When a drone lands hard, its splayed legs try to tear their sockets out of the thin lower deck. This part, two per leg and 600 a year, leads that moment up to the next deck. It stands between two 2 mm decks whose facing sides are 42 mm apart. From its centre line, two M4 screws come down through it and the lower deck into the leg socket, at 11 mm to either side; one M4 screw comes down through the upper deck on the centre line. The worst landing puts 40 N m on each part, in the plane of the three screws. A circuit board stands 16 mm from the centre line on one side, and the leg's other brace stands 20 mm away, centre to centre.

The 40 N m becomes a sideways push of 40/0.042 = 950 N at the upper deck, so the part is an upright cantilever, wide at its root. I cut it by laser from 8 mm 6061-T6. The profile is flat, and only the three holes, which run in the sheet's plane, need a drilling jig.

The upright tapers from 13 mm at the foot to 9 mm at the top, as the bending does. Just above the foot it is 950 × 36 = 34 N m on 8 × 13²/6 = 225 mm³, or 152 MPa, against a yield of about 275.

The foot is 31 mm long, which stays clear of the circuit board, and 6 mm high. One of the two screws pulls with up to 40/0.022 = 1.8 kN, 4.5 mm outside the upright; that bends the foot with about 170 MPa, the highest stress in the piece. The top has an M4 thread 9.5 mm deep.

CAD program (FreeCAD, mm):

```python
"""Leg brace, drawn lying flat: y runs up from the lower deck's top face, and x = 0 is the centre line."""

import FreeCAD as App
import Part
from FreeCAD import Vector

SIDES = (1, -1)
PITCH = {2: 0.4, 2.5: 0.45, 3: 0.5, 4: 0.7}
CLEAR = {2: 2.4, 2.5: 2.9, 3: 3.4, 4: 4.5}
ROOT_SQ = 42
LEG_BRACE_T, LEG_BRACE_FOOT, LEG_BRACE_W, LEG_BRACE_TAP = 8, (31, 6), (13, 9), 9.5  # they lead each leg's moment up to the upper deck
LEG_BOLTS = (22, 20)


def both_sides(half):
    """An outline from its +x half."""
    return [*half, *((-x, y) for x, y in reversed(half))]


def tapped(d, depth):
    """A blind tapped hole below z = 0, with its drilled run-out."""
    down = Vector(0, 0, -1)
    thread = Part.makeCylinder(d / 2, depth, Vector(0, 0, 0), down)
    drill = Part.makeCylinder((d - PITCH[d]) / 2, depth + 2 * PITCH[d], Vector(0, 0, 0), down)
    return thread.fuse(drill).removeSplitter()


(length, foot), (root, top) = LEG_BRACE_FOOT, LEG_BRACE_W
corners = both_sides([(length / 2, 0), (length / 2, foot), (root / 2, foot), (top / 2, ROOT_SQ)])
points = [Vector(x, y, -LEG_BRACE_T / 2) for x, y in corners]
brace = Part.Face(Part.makePolygon(points + points[:1])).extrude(Vector(0, 0, LEG_BRACE_T))

# the upright edges at the foot's top: its outer corners and the roots
edges = [e for e in brace.Edges if abs(e.CenterOfMass.y - foot) < 1e-6 and abs(e.CenterOfMass.z) < 1e-6]
brace = brace.makeFillet(0.8, edges)

# the leg socket's screws pass through its foot
holes = [Part.makeCylinder(CLEAR[4] / 2, foot, Vector(side * LEG_BOLTS[0] / 2, 0, 0), Vector(0, 1, 0)) for side in SIDES]

tap = tapped(4, LEG_BRACE_TAP)
tap.Placement = App.Placement(Vector(0, ROOT_SQ, 0), App.Rotation(Vector(0, 0, 1), Vector(0, 1, 0)))

result = brace.cut([*holes, tap])
Part.show(result)
```
